Inside a portable story player, one part must carry the works through parcel shocks of 100 g in any direction. Positions x/y/z in mm: from the middle, to the back, up from the table.

- Housing: bosses at z 8.5 for 2.2 screws at ±25/10, ±19/26, ±35.6/−20.3; two columns, Ø8.7 near z 50, rise at ±22/43. The frame is lowered in from above.
- Cell, 48 g, Ø18.6×68 along x at 0/−7/14.6; foam pushes it up, and the frame must hold it down.
- Two speakers, 22 g each: 36 square flange with its back at x ±35, Ø30.4 body behind it, centre y 27.5, z 29.5, holes 29 apart.
- Two encoders: body face at x ±30, axis y −1, z 45, M7 bush 7 long with washer and nut (2.5 together), lug 2×0.8 at 6 below the axis. Knobs on them can be pushed with 70 N and pulled with 90 N; once 0.5 mm of play is used up, the housing holds them.
- Main board: underside z 56, screws ±32.7/11.5 and ±32.7/33.5.
- In front, a board leans back 33° through y −2.6, z 56.

Quantity: 50,000 a year.

Speakers and encoders face outward on both sides, so the frame is a channel with two upright cheeks, injection moulded in ABS. The space between the cheeks widens upward for the core; slides form their outer sides.

The cheeks are 3 mm thick at the encoders, which leaves 4 mm of the bush for washer and nut. Each is cut out to the cell's own radius and open below, so it drops over the cell and straps it down, then reaches a screw in front of it.

The floor is 2 mm with four cross ribs, 1.5 mm thick. Tall cheeks on a floor sway sideways, so a bridge 7 mm deep ties their tops together. Its two rings embrace the housing's columns with 0.25 mm of play and lean on them in a shock.

Round seats with screw bosses bring the speakers out to x = 35. At 100 g each speaker pulls 22 N, or 5.4 N a screw. Blocks on the cheeks take the main board's screws.

The part in CadQuery (millimetres):

```python
"""Frame. A ribbed channel, closed at the top by a bridge. Its cheeks strap the cell down and carry speakers, encoders and main board"""

from math import cos, radians, sin, sqrt, tan
import cadquery as cq

FLOOR = 2.8
DRAFT = 0.6
LEAN, FACE_Y, FACE_Z = 33, -21, 56
SIN, COS = sin(radians(LEAN)), cos(radians(LEAN))
KNOB_Y = -1
KNOB_Z = 45
BUSH_D = 7
ENCODER_LUG = 6
PILOT = 1.75
BOSS_D = 4.8
CLEAR = 2.4
REAR_WELLS = [(x, 43) for x in (-22, 22)]
WELL_D = 6.6
WELL_WALL = 1.5
WELL_DRAFT = 0.55
FRAME_Z, FRAME_T, FRAME_FRONT, FRAME_BACK, CHEEK_X, CHEEK_OUT = 8.5, 2, 5, 31, 30, 33
FRAME_SCREWS = [(side * x, y) for side in (-1, 1) for x, y in ((25, 10), (19, 26))]
FRAME_RIBS, RIB_T = [(5.8, 20), (14, 15), (22.2, 13.5), (30.2, 13.5)], 1.5  # across the floor: y, and the height of the top
TOE_X, TOE_Y, TOE_WIDTH, TOE_LENGTH, TOE_WEB = 35.6, -20.3, 7.4, 5.2, 1.2  # each cheek arches over the cell to a screw in front of it
TOE_SCREWS = [(side * TOE_X, TOE_Y) for side in (-1, 1)]
CHEEK_TOP, BRIDGE_FRONT, BRIDGE_DEPTH, RING_D, RING_PLAY = 54, 36.5, 7, 12.4, 0.25  # a bridge ties the cheeks' tops, and its rings embrace the rear wells
SPEAKER_X = 35
SPEAKER_Y = 27.5
SPEAKER_Z = 29.5
SPEAKER_SIZE = 36
SPEAKER_HOLES = 29
SPEAKER_RIM = 33
SPEAKER_SCREWS = [(a * SPEAKER_HOLES / 2, b * SPEAKER_HOLES / 2) for a in (-1, 1) for b in (-1, 1)]
CELL_D = 18.6
CELL_Y = -7
CELL_Z = 14.6
MAIN_Z = 56
MAIN_SCREWS = [(x, y) for x in (-32.7, 32.7) for y in (11.5, 33.5)]
MAIN_SPEAKERS = [(side * 31, 22.5, -side * 90) for side in (-1, 1)]


def peg(diameter, start, end, draft=DRAFT):
    """A round boss or cored hole along z: so wide at its start, and narrower toward its end."""
    length = abs(end - start)
    return cq.Solid.makeCone(
        diameter / 2,
        diameter / 2 - length * tan(radians(draft)),
        length,
        cq.Vector(0, 0, start),
        cq.Vector(0, 0, 1 if end > start else -1),
    )


def pilot(diameter, start, end):
    """The hole for a thread-forming screw, with its lead-in."""
    return peg(diameter, start, end, 0.5).fuse(peg(diameter + 0.5, start, start + (0.5 if end > start else -0.5), 35))


def block(plane, origin, width, depth, length, draft):
    """A rectangular block with drafted sides: so wide and deep at its origin, and narrower toward its end."""
    narrowing = 2 * abs(length) * tan(radians(draft))
    return (
        cq.Workplane(plane, origin=origin)
        .rect(width, depth)
        .workplane(offset=length)
        .rect(width - narrowing, depth - narrowing)
        .loft(ruled=True)
    )


def frame_room():
    """The room between the frame's cheeks; its sides pass through CHEEK_X at the knobs' axis."""
    lean, low, high = tan(radians(0.55)), FRAME_Z + FRAME_T, MAIN_Z + 1
    half = lambda z: CHEEK_X + 0.02 + (z - KNOB_Z) * lean
    return (
        cq.Workplane("XZ")
        .polyline([(-half(low), low), (half(low), low), (half(high), high), (-half(high), high)])
        .close()
        .extrude(80, both=True)
        .edges("|Y")
        .edges("<Z")
        .fillet(1)
    )


def bridge_room():
    """The room under the bridge, which widens downward."""
    return block("XY", (0, BRIDGE_FRONT + 10, CHEEK_TOP), 2 * CHEEK_X + 0.3, 20, FRAME_Z - CHEEK_TOP, -DRAFT)


rear, toe = SPEAKER_Y + SPEAKER_SIZE / 2, TOE_Y - TOE_WIDTH / 2
cheek_x, cheek_t = CHEEK_X - 1, CHEEK_OUT - CHEEK_X + 1
behind_face = lambda depth, z: (FACE_Y + (depth + (z - FACE_Z) * SIN) / COS, z)
outline = [
    (toe, FRAME_Z),
    (rear, FRAME_Z),
    (rear, CHEEK_TOP),
    behind_face(17, CHEEK_TOP),
    behind_face(17, 42),
    behind_face(19, 30),
    (toe, CELL_Z),
]
frame = (
    cq.Workplane("YZ", origin=(cheek_x, 0, 0))
    .polyline(outline)
    .close()
    .extrude(cheek_t)
    .edges("|X")
    .edges(cq.selectors.NearestToPointSelector((cheek_x + cheek_t / 2, *behind_face(17, CHEEK_TOP))))
    .fillet(3)
)
cell_low = (CELL_D + 0.7) / 2
cell_high = cell_low - 10 / tan(radians(88))
cell = cq.Workplane("YZ", origin=(cheek_x, CELL_Y, CELL_Z))
frame = frame.cut(cell.circle(CELL_D / 2).extrude(cheek_t))
frame = frame.cut(
    cell.polyline([(-cell_low, -10), (cell_low, -10), (cell_high, 0), (-cell_high, 0)]).close().extrude(cheek_t)
)
frame = frame.cut(
    cq.Workplane("YZ", origin=(cheek_x, MAIN_SPEAKERS[1][1], CHEEK_TOP))
    .rect(6, 5)
    .extrude(cheek_t)
    .edges("|X")
    .fillet(1)
)  # way for the speaker's lead

# Toe, with a web each side of its screw
frame = frame.union(
    cq.Workplane("XY", origin=(CHEEK_OUT, TOE_Y, FRAME_Z))
    .box(TOE_LENGTH, TOE_WIDTH, FRAME_T, centered=(False, True, False))
)
for side in (-1, 1):
    frame = frame.union(
        cq.Workplane("XZ", origin=(0, TOE_Y + side * (TOE_WIDTH - TOE_WEB) / 2, 0))
        .polyline([
            (CHEEK_OUT, FRAME_Z),
            (CHEEK_OUT + TOE_LENGTH, FRAME_Z),
            (CHEEK_OUT + TOE_LENGTH, FRAME_Z + FRAME_T),
            (CHEEK_OUT, CELL_Z),
        ])
        .close()
        .extrude(TOE_WEB / 2, both=True)
    )

# Speaker seat
seat = cq.Workplane("YZ", origin=(CHEEK_OUT, SPEAKER_Y, SPEAKER_Z))
seat_t = SPEAKER_X - CHEEK_OUT
frame = (
    frame
    .union(seat.eachpoint(peg(SPEAKER_RIM + 1.4, 0, seat_t, 1), True))
    .cut(seat.eachpoint(peg(SPEAKER_RIM - 1.6, seat_t, -4), True))
    .union(seat.pushPoints(SPEAKER_SCREWS).eachpoint(peg(BOSS_D, 0, seat_t, 1), True))
    .cut(seat.pushPoints(SPEAKER_SCREWS).eachpoint(pilot(PILOT, seat_t, -4), True))
    .union(seat.polarArray(0.87 * SPEAKER_HOLES / sqrt(2), 45, 360, 4).rect(2.4, 3.4).extrude(seat_t))
)

# Holes for the encoder's M7 bush and its lug
frame = frame.cut(
    cq.Workplane("YZ", origin=(cheek_x, KNOB_Y, KNOB_Z)).eachpoint(peg(BUSH_D + 0.2, 0, 5, -1), True)
)
frame = frame.cut(block("YZ", (cheek_x, KNOB_Y, KNOB_Z - ENCODER_LUG), 2.3, 1.1, 5, -1))

# Bosses for the main board
for x, y in MAIN_SCREWS[2:]:
    frame = frame.union(
        block("YZ", (cheek_x, y, MAIN_Z - 3.4), BOSS_D + 0.3, 8, x - cheek_x + BOSS_D / 2, 1)
    )
frame = frame.cut(
    cq.Workplane("XY", origin=(CHEEK_OUT, 0, MAIN_Z)).box(20, 120, 5, centered=(True, True, False))
)
frame = frame.cut(
    cq.Workplane("XY").pushPoints(MAIN_SCREWS[2:]).eachpoint(pilot(PILOT, MAIN_Z, MAIN_Z - 5.8), True)
)
frame = frame.union(frame.mirror("YZ"))

frame = frame.union(
    cq.Workplane("XY", origin=(0, (FRAME_FRONT + FRAME_BACK) / 2, FRAME_Z))
    .box(2 * CHEEK_X, FRAME_BACK - FRAME_FRONT, FRAME_T + 1, centered=(True, True, False))
)
frame = frame.cut(frame_room())
for y, top in FRAME_RIBS:
    frame = frame.union(
        block("XY", (0, y, FRAME_Z + FRAME_T), 2 * CHEEK_X + 1, RIB_T, top - FRAME_Z - FRAME_T, 1)
    )
frame = frame.cut(
    cq.Workplane("XY")
    .pushPoints(FRAME_SCREWS + TOE_SCREWS)
    .eachpoint(peg(CLEAR + 0.1, FRAME_Z, FRAME_Z + FRAME_T), True)
)

# Bridge: a web from cheek to cheek through two rings, each braced to its cheek by a deck
(ring_x, ring_y), under = REAR_WELLS[1], CHEEK_TOP - BRIDGE_DEPTH
well_d = WELL_D + 2 * WELL_WALL - 2 * (under - FLOOR) * tan(radians(WELL_DRAFT))
deck_depth = rear - BRIDGE_FRONT - 1.5
wells = cq.Workplane("XY").pushPoints(REAR_WELLS)
frame = (
    frame
    .cut(bridge_room())
    .union(block("XY", (0, ring_y, CHEEK_TOP), 2 * CHEEK_X + 2, FRAME_T, -BRIDGE_DEPTH, 1))
    .union(
        cq.Workplane("XY", origin=(0, rear - deck_depth / 2, CHEEK_TOP - FRAME_T))
        .rarray(ring_x + CHEEK_X + 1, 1, 2, 1)
        .rect(CHEEK_X + 1 - ring_x, deck_depth)
        .extrude(FRAME_T)
    )
    .union(wells.eachpoint(peg(RING_D, CHEEK_TOP, under, 1), True))
    .cut(wells.eachpoint(peg(well_d + 2 * RING_PLAY, under, CHEEK_TOP), True))
    .cut(wells.eachpoint(peg(well_d + 2 * RING_PLAY + 1.2, under, under + 1.2, 30), True))
)

result = frame
```
